This is the housing of a NEMA 5-15R outlet in a power strip. It sits in a steel panel, 1.14 mm thick with its coat, in a 24.6 mm square hole with a 3.4 × 1 notch in the middle of the top edge; outlets repeat every 37 mm. Taking the hole's middle and the panel's outer face as datum, blades enter at (5.3, ±6.35), the upper one neutral, and the ground pin at (−6.6, 0). The pin reaches 20.6 mm past the plug's face. Three sprung contacts stand on a plastic cover 18 mm behind the datum, on spines 3 wide and 0.8 thick along x. The cover's pad, 21.6 mm square, closes the back: it is welded in by ultrasound, and melts 0.2 mm a side into the housing's mouth. The blade contacts' leaf tips lie 3 mm behind the datum, the ground's 1.4 mm, and may move outward by 1 mm. Plugs pull with up to 67 N. Each year takes 240,000, all for 125 V indoors.

It must insulate, guide the plug and hold itself in the panel, so I mould it in flame-retardant PA6-GF30, with two side slides for the latches. A 27 mm flange stops on the panel. The face stands 5 mm out, so that less of the pin's length has to fit behind it.

Three arms, 16 mm wide together, snap behind the sheet. Their barbs have two teeth for thin and thick coats. The sheet bears 1.2 mm outside the middle of their 1.36 mm roots: 67 × 1.2 / (16 × 1.36² / 6) = 16 MPa of bending, and 67 / (16 × 1.36) = 3 MPa of compression on top, so 19 MPa in all. A 3 mm key fits the notch, so the outlet can't go in upside down. Tapered crush ribs take up the play in the hole.

Inside, two walls part the three poles. Ribs continue the slots for 5 mm to aim the blades, then step back to stop the leaf tips after 1 mm. Posts end 17.2 mm behind the panel's face, right on the spines, and take the pull of the contacts.

The model, in FreeCAD:

```python
"""Outlet body."""

import FreeCAD as App
import Part
from FreeCAD import Vector
from math import cos, radians, sin, tan

SHEET = 1
PLAY = 0.1  # a side, round a piece that is located
FACE, FACE_H, FACE_R, FACE_CORNER = 27, 5, 0.8, 1.2
BLADE_PITCH, BLADE_X, PIN_OFFSET = 12.7, 5.3, 11.9
SLOT_W, NEUTRAL_L, LINE_L, PIN_HOLE, LEAD_IN = 2.2, 8.8, 7.2, 5.4, 0.8
PIN_X = BLADE_X - PIN_OFFSET
CUTOUT, BODY, BODY_DEPTH, ROOM = 24.6, 24.2, 18, 21.2
DRAFT, FACE_WALL, RIB, ROOT_R = 0.6, 2, 1.4, 0.25
CROSS_WALL_X, WALL_GAP = -1.7, 3.2  # the middle wall ends short of the latch
SEAT_NOTCH = 0.6
KEY_W, KEY_H, KEY_L = 3, 1, 3
CRUSH_R, CRUSH_L, CRUSH_PITCH = 0.6, 6, 16  # tapered ribs take up the body's play in its cut-out
LATCH_ROOT, LATCH_BARB, LATCH_RAMP, LATCH_SLIT = 15.5, 1, 8, 1
CATCH = 1.6  # a barb is serrated: its outer tooth, this far under the flange, snaps behind the thickest coated sheet
TOOTH_H, TOOTH_CATCH, TOOTH_STEP = 0.6, 1.3, 0.2  # its inner tooth holds a sheet of the usual thickness against the flange
LATCHES = [(0, 0, 8), (180, 4, 4), (180, -4, 4)]  # side in degrees, offset along it, width
TIP_ROOM, TIP_GAP, STOP_L = 0.95, 0.8, 2  # a leaf's tip: its travel to the stop, its gap to the guide, the stop's reach past it
STRIP, STRIP_R, SPINE = 0.8, 1.6, 3
FLARE_L, FLARE = 1.4, 35
BLADE_CONTACT = {"length": 9.6, "lean": 17}  # throat 0.24, 19 N a leaf on a 1.5 blade
GROUND_CONTACT = {"length": 11.5, "lean": 6.5}  # throat 3.55, 8 N a leaf on a 4.75 pin, and stands foremost
POLES = {"neutral": BLADE_PITCH / 2, "ground": 0, "line": -BLADE_PITCH / 2}
SEATS = [
    (BLADE_X, POLES["neutral"], NEUTRAL_L, BLADE_CONTACT),
    (BLADE_X, POLES["line"], LINE_L, BLADE_CONTACT),
    (PIN_X, POLES["ground"], PIN_HOLE, GROUND_CONTACT),
]
GUIDES = [(SEATS[:2], SLOT_W, (-1.6, 1.6)), (SEATS[2:], PIN_HOLE, (0,))]  # seats, their opening, ribs from their middle

ORIGIN, X_AXIS, Z_AXIS = Vector(0, 0, 0), Vector(1, 0, 0), Vector(0, 0, 1)


def prism(points, direction):
    """A closed polygon, extruded."""
    return Part.Face(Part.makePolygon(points + points[:1])).extrude(direction)


def top_face(shape):
    """The highest face of a shape."""
    return max(shape.Faces, key=lambda face: face.CenterOfMass.z)


def rounded_square(side, radius, height):
    """A square block with rounded corners, standing on z = 0 and narrowing upwards by the draft."""
    inset, core = height * tan(radians(DRAFT)), side / 2 - radius
    slab = prism(
        [
            Vector(-side / 2, -core, 0), Vector(side / 2, -core, 0),
            Vector(side / 2 - inset, -core, height), Vector(-side / 2 + inset, -core, height),
        ],
        Vector(0, 2 * core, 0),
    )
    corner = Part.makeCone(radius, radius - inset, height, Vector(core, core, 0), Z_AXIS, 90)
    pieces = [slab.rotated(ORIGIN, Z_AXIS, 90)]
    pieces += [corner.rotated(ORIGIN, Z_AXIS, turn) for turn in (0, 90, 180, 270)]
    return slab.multiFuse(pieces).removeSplitter()


def drafted_wall(x, y, length, width, depth):
    """A wall that hangs from the floor, centred on x and y, and narrows downwards by the draft."""
    inset = depth * tan(radians(DRAFT))
    wall = Part.makeWedge(
        -length / 2, 0, -width / 2, -width / 2 + inset, -length / 2 + inset,
        length / 2, depth, width / 2, width / 2 - inset, length / 2 - inset,
    )
    return wall.rotated(ORIGIN, X_AXIS, -90).translated(Vector(x, y, floor))


def outlet_room():
    """The hollow of an outlet body, from its open back to the face wall."""
    room = rounded_square(ROOM, 0.5, BODY_DEPTH + FACE_H - FACE_WALL)
    room = room.makeFillet(ROOT_R, top_face(room).Edges)
    return room.translated(Vector(0, 0, -BODY_DEPTH))


def outlet_latch(width):
    """The barb of a latch arm on the +x wall, and the slit that frees the arm."""
    root, tooth, tip = BODY / 2 - 0.5, BODY / 2 + TOOTH_H, BODY / 2 + LATCH_BARB
    barb = prism(
        [Vector(x, -width / 2, z) for x, z in (
            (root, -SHEET), (root, -SHEET - LATCH_RAMP), (tip, -CATCH - 0.5), (tip, -CATCH),
            (tooth, -TOOTH_CATCH - TOOTH_STEP), (tooth, -TOOTH_CATCH),
        )],
        Vector(0, width, 0),
    )
    inner, outer = width / 2, width / 2 + LATCH_SLIT
    slit = prism(
        [Vector(BODY / 2, y, z) for y, z in (
            (-outer, 0), (-outer, -LATCH_ROOT), (-inner, -LATCH_ROOT), (-inner, -SHEET),
            (inner, -SHEET), (inner, -LATCH_ROOT), (outer, -LATCH_ROOT), (outer, 0),
        )],
        Vector(-2, 0, 0),
    )
    return barb, slit


def leaf_tip(length, lean):
    """The flared tip of a contact's leaf, on its middle line: out from the spine's middle, and up."""
    mid_r = STRIP_R + STRIP / 2
    lean, flare = radians(lean), radians(FLARE)
    x = SPINE / 2 + mid_r * (2 * cos(lean) - cos(flare)) - length * sin(lean) + FLARE_L * sin(flare)
    y = STRIP / 2 + mid_r * (1 + 2 * sin(lean) + sin(flare)) + length * cos(lean) + FLARE_L * cos(flare)
    return x, y


floor = FACE_H - FACE_WALL
room_h, reach = BODY_DEPTH + FACE_H - FACE_WALL, ROOM / 2 - WALL_GAP

body = rounded_square(FACE, FACE_CORNER, FACE_H)
body = body.makeFillet(FACE_R, top_face(body).Edges)
body = body.fuse(rounded_square(BODY, 0.8, BODY_DEPTH).rotated(ORIGIN, X_AXIS, 180))
# key: the outlet goes into the panel one way only
body = body.fuse(Part.makeBox(KEY_W, 2 * KEY_H, KEY_L, Vector(-KEY_W / 2, BODY / 2 - KEY_H, -KEY_L)))
crush_rib = Part.makeCone(CRUSH_R / 3, CRUSH_R, CRUSH_L, Vector(0, 0, -CRUSH_L))
for x in (-CRUSH_PITCH / 2, CRUSH_PITCH / 2):
    for y in (CRUSH_R - CUTOUT / 2, CUTOUT / 2 - CRUSH_R):
        body = body.fuse(crush_rib.translated(Vector(x, y, 0)))
body = body.cut(outlet_room()).removeSplitter()

# Two walls part the poles
for x, length, width in (
    (CROSS_WALL_X, RIB, ROOM + 1),
    ((CROSS_WALL_X + reach) / 2, reach - CROSS_WALL_X, RIB),
):
    body = body.fuse(drafted_wall(x, 0, length, width, room_h - STRIP)).removeSplitter()
for x, y, slot, _ in SEATS:  # posts at both ends of a slot clamp the contact on the cover
    near, far = sorted((CROSS_WALL_X, x / abs(x) * (ROOM + 1) / 2))
    for start, end in ((near, x - slot / 2), (x + slot / 2, far)):
        post = drafted_wall((start + end) / 2, y, end - start, RIB, room_h - STRIP)
        body = body.fuse(post).removeSplitter()
    # a notch takes the outer end of its spine
    notch_w = SPINE + 4 * PLAY
    corner = Vector(x / abs(x) * ROOM / 2 - SEAT_NOTCH, y - notch_w / 2, -BODY_DEPTH)
    body = body.cut(Part.makeBox(2 * SEAT_NOTCH, notch_w, STRIP, corner)).removeSplitter()

# Ribs guide blades and pin down to the leaves, then step back and stop the leaves' tips
for seats, opening, ribs in GUIDES:
    x, _, _, contact = seats[0]
    tip_x, tip_y = leaf_tip(contact["length"], contact["lean"])
    stop = tip_x + STRIP / 2 * cos(radians(FLARE)) + TIP_ROOM
    for gap, end in ((opening, tip_y + TIP_GAP), (2 * stop, tip_y - STOP_L)):
        # each rib is broken by a gap at every seat
        breaks = [-(ROOM + 1) / 2]
        for y in sorted(seat[1] for seat in seats):
            breaks += [y - gap / 2, y + gap / 2]
        breaks.append((ROOM + 1) / 2)
        for low, high in zip(breaks[::2], breaks[1::2]):
            for offset in ribs:
                rib = drafted_wall(x + offset, (low + high) / 2, RIB, high - low, room_h - end)
                body = body.fuse(rib).removeSplitter()

for x, y, slot, _ in SEATS[:2]:
    body = body.cut(Part.makeBox(slot, SLOT_W, FACE_WALL, Vector(x - slot / 2, y - SLOT_W / 2, floor)))
pin_r = PIN_HOLE / 2
flat_side = Part.makePolygon([
    Vector(PIN_X, pin_r, floor), Vector(PIN_X - pin_r, pin_r, floor),
    Vector(PIN_X - pin_r, -pin_r, floor), Vector(PIN_X, -pin_r, floor),
])
round_side = Part.Arc(
    Vector(PIN_X, -pin_r, floor), Vector(PIN_X + pin_r, 0, floor), Vector(PIN_X, pin_r, floor)
).toShape()
pin_hole = Part.Face(Part.Wire(flat_side.Edges + [round_side])).extrude(Vector(0, 0, FACE_WALL))
body = body.cut(pin_hole).removeSplitter()
mouths = [
    edge for edge in top_face(body).Edges
    if max(abs(edge.CenterOfMass.x), abs(edge.CenterOfMass.y)) < BODY / 2
]
body = body.makeChamfer(LEAD_IN, mouths)

for turn, y, width in LATCHES:
    barb, slit = outlet_latch(width)
    body = body.cut(slit.translated(Vector(0, y, 0)).rotated(ORIGIN, Z_AXIS, turn))
    body = body.fuse(barb.translated(Vector(0, y, 0)).rotated(ORIGIN, Z_AXIS, turn)).removeSplitter()

result = body
Part.show(result)
```
